How deeply two mitre gears mesh in a robot's wrist depends on how far a bearing sleeve slides into its housing, and castings and gears vary. The sleeve is 45 mm across and goes into a 45 mm bore with a flat floor. The gap left between its end face and the floor has to be filled to suit each wrist, and lies between 0.3 and 0.7 mm. A 27 mm hole in the floor lets the gear through. Four M4 screws on a 35 mm circle, evenly spaced, pass through the gap and pull the sleeve down hard. The gear adds a thrust of only about 30 N. Gear oil wets the place. One is fitted per arm, 1,500 arms a year.

Whatever fills the gap must not creep under the screws, or the mesh would change in service. That calls for flat metal. I use stainless sheet, laser cut and tumbled so that no burr holds the sleeve off its seat.

The ring drawn is the nominal one, 0.5 mm thick. The fitter picks from 0.3 to 0.7 mm in steps of 0.05 mm. One step changes the play between the teeth by about 2 × tan 20° × sin 45° × 0.05 = 0.026 mm, fine enough to set them by feel.

The outside is 44 mm, so the ring drops into the 45 mm bore without catching in the corner of its floor. The centre hole is 27.4 mm and clears the gear's way. Four holes of 4.5 mm let the screws pass and keep the ring in place. Between them and the centre hole 1.55 mm of metal remains, enough for a piece that is only squeezed.

The model, in build123d:

```python
"""Trunnion shim."""

import math
from collections import namedtuple
from build123d import *

SHIM = 0.5  # nominal; the fitter picks from 0.3 to 0.7 in steps of 0.05
CLEAR = {3: 3.4, 4: 4.5, 5: 5.5, 6: 6.6, 8: 9, 10: 11, 12: 13.5, 16: 18}
CUT = Mode.SUBTRACT


def up(z, x=0, y=0):
    return Plane((x, y, z), (1, 0, 0), (0, 0, 1))


def polar(r, angle):
    return r * math.cos(math.radians(angle)), r * math.sin(math.radians(angle))


def within(outer, inner):
    return Plane(outer.location * inner.location)


def circle_of(count, diameter, first=None):
    first = 180 / count if first is None else first
    return [polar(diameter / 2, first + 360 * k / count) for k in range(count)]


def grid(width, height, x=0, y=0):
    return [(x + i * width / 2, y + j * height / 2) for i, j in ((-1, -1), (1, -1), (1, 1), (-1, 1))]


def oblong(x0, x1, y0, y1):
    return [(x0, y0), (x1, y0), (x1, y1), (x0, y1)]


def sketch(corners, radius=0, plane=Plane.XY):
    """A face inside corners (x, y) or (x, y, own radius)."""
    spans = []
    for k, corner in enumerate(corners):
        before, here, after = (Vector(*corners[(k + i) % len(corners)][:2]) for i in (-1, 0, 1))
        r = corner[2] if len(corner) > 2 else radius
        a, b = (before - here).normalized(), (after - here).normalized()
        half = math.radians(a.get_angle(b)) / 2
        spans.append([here + a * (r / math.tan(half)), here + (a + b).normalized() * (r / math.sin(half) - r), here + b * (r / math.tan(half))] if r else [here])
    edges = []
    for span, following in zip(spans, spans[1:] + spans[:1]):
        edges += [Edge.make_three_point_arc(*span)] if len(span) > 1 else []
        edges += [Edge.make_line(span[-1], following[0])] if (span[-1] - following[0]).length > 1e-6 else []
    return plane * Face(Wire(edges))


def prism(corners, z0, z1, plane=Plane.XY, radius=0, taper=0, mode=Mode.ADD):
    way = plane.z_dir * math.copysign(1, z1 - z0)
    face = sketch(corners, radius, plane.offset(z0))
    return extrude(face if face.normal_at().dot(way) > 0 else -face, abs(z1 - z0), dir=way, taper=taper, mode=mode)


def rod(diameter, z0, z1, plane=Plane.XY, at=((0, 0),), mode=Mode.ADD):
    faces = [within(plane, up(z0, x, y)) * Face(Wire.make_circle(diameter / 2)) for x, y in at]
    return extrude(faces, z1 - z0, dir=plane.z_dir, mode=mode)


Holes = namedtuple("Holes", "plane at kind size depth spot blind fine drilled", defaults=[None, False, None, None])
Panel = namedtuple("Panel", "outline holes windows flanges", defaults=[(), (), ()])
Sheet = namedtuple("Sheet", "thickness radius panel")


def sized(points, diameter):
    return [(x, y, diameter) for x, y in points]


def rounded(corners, radius):
    return [(x, y, radius) for x, y in corners]


def disc(diameter):
    return rounded(grid(diameter, diameter), diameter / 2)


def shim(bore, outside, holes):
    return Sheet(SHIM, 0, Panel(disc(outside), sized(holes.at, CLEAR[holes.size]) + [(0, 0, bore + 0.4)]))


def panels(sheet, panel=None, plane=Plane.XY, bend=None):
    """Each panel with its plane, and the section, axis and angle of the bend that leads to it."""
    panel = panel or sheet.panel
    yield panel, plane, bend
    for fold in panel.flanges:
        edge = Vector(*fold.end) - Vector(*fold.start)
        root = within(plane, Plane(fold.start, (edge.Y, -edge.X, 0), (0, 0, 1)))
        centre = sheet.thickness + sheet.radius if fold.angle > 0 else -sheet.radius
        hinge = Axis(root.from_local_coords((0, 0, centre)), root.y_dir * -math.copysign(1, fold.angle))
        section = sketch(oblong(0, edge.length, 0, sheet.thickness), 0, within(root, Plane.YZ))
        beyond = Plane(root.location * Pos(0, 0, centre) * Rot(0, -fold.angle, 0) * Pos(0, 0, -centre))
        yield from panels(sheet, fold.panel, beyond, (section, hinge, abs(fold.angle)))


CHEEK_OUT = 50
Sleeve = namedtuple("Sleeve", "body flange start seat end groove screws pulls")
TRUNNION = Sleeve(45, 45, 24, 24, CHEEK_OUT, 31, circle_of(4, 35), circle_of(2, 35, 0))
GEAR_WAY = 27  # bore that a small mitre gear passes


def sleeve_holes(sleeve):
    length = sleeve.end - sleeve.seat
    return [Holes(up(sleeve.end), sleeve.screws, "clear", 4, length), Holes(up(sleeve.end), sleeve.pulls, *(("tap", 4, 8) if sleeve is TRUNNION else ("nut", 4, length)))]


TRUNNION_SHIM = shim(GEAR_WAY, TRUNNION.body - 1, sleeve_holes(TRUNNION)[0])
sheet = TRUNNION_SHIM

with BuildPart() as piece:
    for panel, plane, bend in panels(sheet):
        if bend:
            revolve(*bend)
        prism(panel.outline, 0, sheet.thickness, plane)
        for x, y, diameter in panel.holes:
            rod(diameter, 0, sheet.thickness, plane, [(x, y)], CUT)
        for window in panel.windows:
            prism(window, 0, sheet.thickness, plane, mode=CUT)

result = piece.part
```
